On the tail of a servo motor's shaft, a brake hub and a resolver rotor must stay 24.3 mm apart while one nut clamps the whole row with 650 N. This piece fills the distance.

The shaft there is 9.51 mm across. The piece is slid on from the rear, before the resolver's key is fitted, and turns at up to 8,000 rpm inside the fixed brake, whose bore is 13.5 mm. The hub's end face is cut by a keyway 3 mm wide. The resolver's place along the shaft depends on this length, so both ends must be flat and square. The space is sealed but may see some condensation. 3,000 a year.

It is a plain tube under pressure, so what matters is length and square ends. I turn it from 303 stainless, which cuts cleanly and needs no coating against condensation, part it off and face it to 24.3 mm.

The bore is 9.6 mm, loose on the shaft, because the clamped faces do the work. Outside, 12.5 mm leaves 0.5 mm to the brake all round. All four edges have a 0.3 mm chamfer, so the ends bear on a ring from 10.2 to 11.9 mm across. Less the hub's keyway, that is about 27 mm², and 650 N presses on it with some 24 N/mm², far below yield.

The part in build123d (millimetres):

```python
"""Spacer sleeve."""

from build123d import *

HOUSING_L = 124
WEB_BACK = 22
REAR_BEARING = (10, 26, 8)
REAR_BEARING_Z = HOUSING_L + 9
BRAKE_Z = HOUSING_L + WEB_BACK
BRAKE_L = 27
HUB_Z = REAR_BEARING_Z + REAR_BEARING[2]
HUB_L = 10.7
CARRIER_T = 2.5
LEG_L = BRAKE_L + 0.5
RESOLVER_Z = BRAKE_Z + LEG_L + CARRIER_T
SLEEVE_D, SLEEVE_BORE, SLEEVE_L = 12.5, 9.6, RESOLVER_Z - HUB_Z - HUB_L


def half_section(*points, rounds=()):
    """Half of a round piece's section, through (radius, z) points; rounds: (point, radius)."""
    with BuildSketch() as section:
        with BuildLine():
            Polyline(*points, close=True)
        make_face()
        for point, radius in rounds:
            fillet(section.vertices().sort_by_distance((*point, 0))[0], radius)
    return Plane.XZ * section.sketch


def ring_section(bore, outside, z0, z1, edge=0):
    """Half section of a ring, with its four edges chamfered."""
    a, b = bore / 2, outside / 2
    if not edge:
        return half_section((a, z0), (b, z0), (b, z1), (a, z1))
    return half_section((a, z0 + edge), (a + edge, z0), (b - edge, z0), (b, z0 + edge),
                        (b, z1 - edge), (b - edge, z1), (a + edge, z1), (a, z1 - edge))


with BuildPart() as sleeve:
    revolve(ring_section(SLEEVE_BORE, SLEEVE_D, 0, SLEEVE_L, 0.3))

result = sleeve.part
```
